The terminal box of a servo motor has a flat lid that must keep out coolant mist and dust (IP54). This part seals the joint. Positions are from the lid's centre, x along its long side.

- Lid: 81 × 68 mm, corners R3.
- Box rim: 83 × 69 mm outside, opening 73 × 60 mm.
- Two M4 screws at (32, 26) and (-32, -26). Each stands in a corner boss that fills the opening outward from |x| = 26.5 and |y| = 20.5, with an R5 inner corner.
- Round each screw the lid has a pad, 7 mm across and 1.0 mm high, that stops on the boss. The closed gap is therefore 1.0 mm.
- A 4 mm peg on the lid at (-16, 27) enters the box.
- Only two screws close the lid, so the seal must yield easily.
- Water that gets past a screw must not reach the inside.
- 2,500 a year.

Two screws have to close a long joint, so I use soft closed-cell nitrile foam rather than solid rubber. It is 1.5 mm thick and squeezed to the 1.0 mm gap, a third of its height. The pads take the screw force.

The outline is 80.5 × 67.5 mm, 0.25 mm inside the lid's edge all round. The window is 72 × 59 mm, which leaves a frame 4.25 mm wide and clears the peg by 0.5 mm.

At the two screw corners the foam widens over the bosses. The pads pass through 7.1 mm holes, and about 2 mm of foam remains between each hole and the inside, so water that follows a screw is still stopped.

The part is flat with one thickness, so a steel-rule die cuts outline, window and holes in one stroke.

The part in FreeCAD (millimetres):

```python
"""Lid gasket."""

import math
import FreeCAD as App
import Part
from FreeCAD import Vector

FOAM_T = 1.5
LID = (81, 68, 3.5)
LID_SCREWS = [(32, 26), (-32, -26)]


def rounded_plate(length, width, r, x=0, y=0):
    """A plate of the foam's thickness, centred on x, y, with round corners."""
    box = Part.makeBox(length, width, FOAM_T, Vector(x - length / 2, y - width / 2, 0))
    corners = [e for e in box.Edges if e.BoundBox.ZLength > FOAM_T / 2]
    return box.makeFillet(r, corners)


def discs(places, d):
    return [Part.makeCylinder(d / 2, FOAM_T, Vector(x, y, 0)) for x, y in places]


def lid_bosses():
    """The two corners of the terminal box that take the lid's screws."""
    return [
        rounded_plate(22, 22, 5, y + math.copysign(5.5, y), z + math.copysign(5.5, z))
        for y, z in LID_SCREWS
    ]


LID_PAD_D = 7

window = rounded_plate(LID[0] - 9, LID[1] - 9, 2)
for boss in lid_bosses():
    window = window.cut(boss)

gasket = rounded_plate(LID[0] - 0.5, LID[1] - 0.5, 3)
gasket = gasket.cut(window)
for disc in discs(LID_SCREWS, LID_PAD_D + 0.1):
    gasket = gasket.cut(disc)

result = gasket.removeSplitter()
Part.show(result)
```
